Design the removable bowl that holds the paper filter and grounds in a coffee brewer. Datum: the spray's axis and the underside of the head above.

The bowl slides in from the front on two rails. Their lips face each other 172 mm apart with tops at 5.8 mm below the datum; the rails' side walls are 185.6 mm apart, and the slot above the lips is 4.6 mm high. A stop meets the bowl 91.5 mm behind the axis.

Water at 93 °C arrives at about 8 mL/s, 1.9 litres per brew. Coffee must leave on the axis, into a decanter whose mouth is 158 mm below the datum; the decanter's handle, at the front, comes up to 152 mm. The paper must not block the outlet.

Staff pull the bowl out hot, by its front, and push it home with up to 50 N. It is washed daily. 2,000 a year.

Staff handle this hot and wash it daily, so it is moulded in black PP, which stays cooler to the touch than metal. Walls are mostly 2.5 mm.

The rim is 183 mm across and 3 mm thick. It laps each rail by 5.5 mm and has 1.6 mm of play in height. The bowl tapers from 170 to 144 mm, which frees it from the mould, and holds about 1.8 L.

The floor falls about 4° to a 5 mm outlet in a short spout. At 8 mL/s the coffee stands only about 23 mm above the outlet, so the hole itself doesn't make the bowl overflow. Eight radial ribs, about 2.5 mm high, keep the paper off the floor.

The handle hangs down in front and ends 117 mm below the datum, 35 mm above the decanter's handle. It is hollow at the back to keep its walls thin, and two gussets tie it to the bowl.

The model, in CadQuery:

```python
"""Brew chamber. Its rim is z = 0."""

import cadquery as cq

WALL = 2.5
CHAMBER_RIM_R, CHAMBER_R, CHAMBER_FLOOR_R, CHAMBER_H, CHAMBER_RIM_T, OUTLET_D = 91.5, 85, 72, 100, 3, 5
SPOUT_DROP = 9
HANDLE_W, HANDLE_TIP_W, HANDLE_TOP_Y, HANDLE_TIP_Y, HANDLE_H = 28, 25, -108, -130, 114
GUSSET_T = 2.2
GUSSET_H = 28


def make_chamber_form(inset=0):
    """The bowl's outside, or its inside one wall further in."""
    return (
        cq.Workplane("XZ")
        .polyline([
            (0, 0),
            (0, inset - CHAMBER_H - 5),
            (CHAMBER_FLOOR_R - inset, inset - CHAMBER_H),
            (CHAMBER_R - inset, 0),
        ])
        .close()
        .revolve(360, (0, 0, 0), (0, 1, 0))
        .edges("%CIRCLE")
        .edges("<Z")
        .fillet(14 - inset)
    )


def hollow_outline(y, w):
    """Section of the handle's hollow, where the handle is w wide and its front is at y."""
    y += WALL
    return [(4 - w / 2, y), (w / 2 - 4, y), (w / 2 - 1.8, y + 15), (1.8 - w / 2, y + 15)]


outside, inside = make_chamber_form(), make_chamber_form(WALL)

handle = (
    cq.Workplane("XY")
    .moveTo(0, HANDLE_TOP_Y + 16 / 2)
    .rect(HANDLE_W, 16)
    .workplane(offset=-HANDLE_H)
    .moveTo(0, HANDLE_TIP_Y + 10 / 2)
    .rect(HANDLE_TIP_W, 10)
    .loft()
)
# hollow back
hollow = (
    cq.Workplane("XY", origin=(0, 0, -CHAMBER_RIM_T))
    .polyline(hollow_outline(HANDLE_TOP_Y, HANDLE_W))
    .close()
    .workplane(offset=CHAMBER_RIM_T - HANDLE_H)
    .polyline(hollow_outline(HANDLE_TIP_Y, HANDLE_TIP_W))
    .close()
    .loft()
)
handle = handle.cut(hollow)

rim = cq.Workplane("XY").circle(CHAMBER_RIM_R).extrude(-CHAMBER_RIM_T)
bridge = (
    cq.Workplane("XY", origin=(0, (HANDLE_TOP_Y - CHAMBER_R + 10) / 2, 0))
    .rect(HANDLE_W - 0.2, -HANDLE_TOP_Y - CHAMBER_R)
    .extrude(-CHAMBER_RIM_T)
)
# gussets tie the handle to the bowl
gussets = (
    cq.Workplane("XY", origin=(0, HANDLE_TOP_Y + 5 + GUSSET_H / 2, -WALL))
    .rarray(HANDLE_W - GUSSET_T - 0.6, 1, 2, 1)
    .rect(GUSSET_T, GUSSET_H)
    .extrude(-GUSSET_H, taper=0.6)
)
chamber = outside.union(rim).union(bridge).union(handle).union(gussets).cut(inside)

# ribs keep the filter off the floor
rib = (
    cq.Workplane("XY")
    .box(48, 1.6, 3.5, centered=(True, True, False))
    .translate((0, 0, 2))
    .rotate((0, 0, 0), (0, 1, 0), -4)
    .val()
)
ribs = (
    cq.Workplane("XY", origin=(0, 0, -CHAMBER_H - 3))
    .polarArray(34, 0, 360, 8)
    .eachpoint(lambda loc: rib.moved(loc), True)
)
chamber = chamber.union(ribs)

# drip spout
spout_z = 5 - CHAMBER_H - SPOUT_DROP
spout = cq.Workplane(
    obj=cq.Solid.makeCone(OUTLET_D / 2 + 1.5, OUTLET_D / 2 + 2, 5, pnt=cq.Vector(0, 0, spout_z - 5))
)
outlet = cq.Workplane("XY", origin=(0, 0, spout_z - 6)).circle(OUTLET_D / 2).extrude(12)

result = chamber.union(spout).cut(outlet)
```
